- Closes the rear of a small air cylinder and stops its piston at the end of the return stroke.
- Datum: front face of the circlip that holds the cap, Z into the cylinder.
- Housing: 17.025 mm seat to z 0.7, a 20 degree cone, then a 16.005 mm bore from z 2.1. The circlip's groove and the seat's mouth lie behind the datum, and the seal must pass both on the way in.
- Seal: O-ring 14 x 1.
- Steel piston: flat rear face with a 5 mm hole, stopping at z 5.4. A 1.5 mm air drilling enters the bore at z 5.5, 6 mm off the axis, and must stay open then.
- Load: 141 N of air pressure toward the circlip; 106 N from the piston, 180 times a minute.
- -10 to 60 °C, air without oil. 10,000 a year.

The piston lands here 180 times a minute without oil, so the cap is acetal, which takes the knocks without scoring the steel. I turn it, since a moulded cap could carry a parting line across the seal groove.

The cap is stepped. A 16.9 mm rim lies in the seat, and a 15.9 mm spigot reaches into the bore and carries the O-ring. On its 14.4 mm groove floor the ring measures 16.4 mm across, so it clears the 17 mm mouth and the circlip's groove, then closes on the cone to a 20% squeeze.

The spigot ends at 4.6 mm. A 9 mm boss goes on to 5.4 mm and meets the piston, leaving a 0.8 mm space around it for the incoming air. The contact ring between 9 and 5 mm has 44 mm², so 106 N presses with 2.4 MPa.

CAD program (OpenSCAD, mm):

```openscad
// Rear cap.

$fn = 96;

LEAD_IN = 0.3;  // chamfer where one piece enters another
SEAL_LEAD = 20;  // degrees a side, on each cone that a seal rides over
BORE = 16;  // H7
// H9: the first 2 mm centre the cylinder on its mount, the rest holds snap ring and cap;
// SEAT_END and RING_Z count from the housing's rear face, 3 mm behind the cap's
SEAT_D = 17;
SEAT_END = 3.7;
RING_Z = 2;
SHAFT_Z = 37.3;
PISTON_STROKE = 3.8;
ROLLER_Z = 27;
CLOSED_Z = SHAFT_Z - PISTON_STROKE / 2 - ROLLER_Z;  // the piston's rear face at the end of its return stroke, from the housing's rear face
RING_T = 1;
CAP_Z = RING_Z + RING_T;
CAP_D = SEAT_D - 0.1;
CAP_RIM = SEAT_END - CAP_Z;  // the rim's cone stops on the bore's lead-in
SPIGOT_D = BORE - 0.1;
SPIGOT_END = 4.6;  // it seals in the bore, so that the gasket passes clear of the seat's mouth and the ring groove
CAP_BOSS_D = 9;
CAP_H = CLOSED_Z - CAP_Z;
GASKET_Z = 2.4;
GASKET_GROOVE_D = 14.4;
GASKET_GROOVE_W = 1.3;

// Length of a seal's lead-in between two diameters.
function lead_length(wide, narrow) = (wide - narrow) / 2 / tan(SEAL_LEAD);

// From the rear face to the boss that stops the piston, without the groove.
module cap_outline() {
    rim = CAP_D / 2;
    spigot = SPIGOT_D / 2;
    polygon([
        [0, 0],
        [rim, 0],
        [rim, CAP_RIM],
        [spigot, CAP_RIM + lead_length(CAP_D, SPIGOT_D)],
        [spigot, SPIGOT_END - LEAD_IN],
        [spigot - LEAD_IN, SPIGOT_END],
        [CAP_BOSS_D / 2 + CAP_H - SPIGOT_END, SPIGOT_END],
        [CAP_BOSS_D / 2, CAP_H],
        [0, CAP_H]
    ]);
}

module cap() {
    rotate_extrude()
        difference() {
            cap_outline();
            translate([GASKET_GROOVE_D / 2, GASKET_Z])
                square([(SEAT_D - GASKET_GROOVE_D) / 2, GASKET_GROOVE_W]);
        }
}

cap();
```
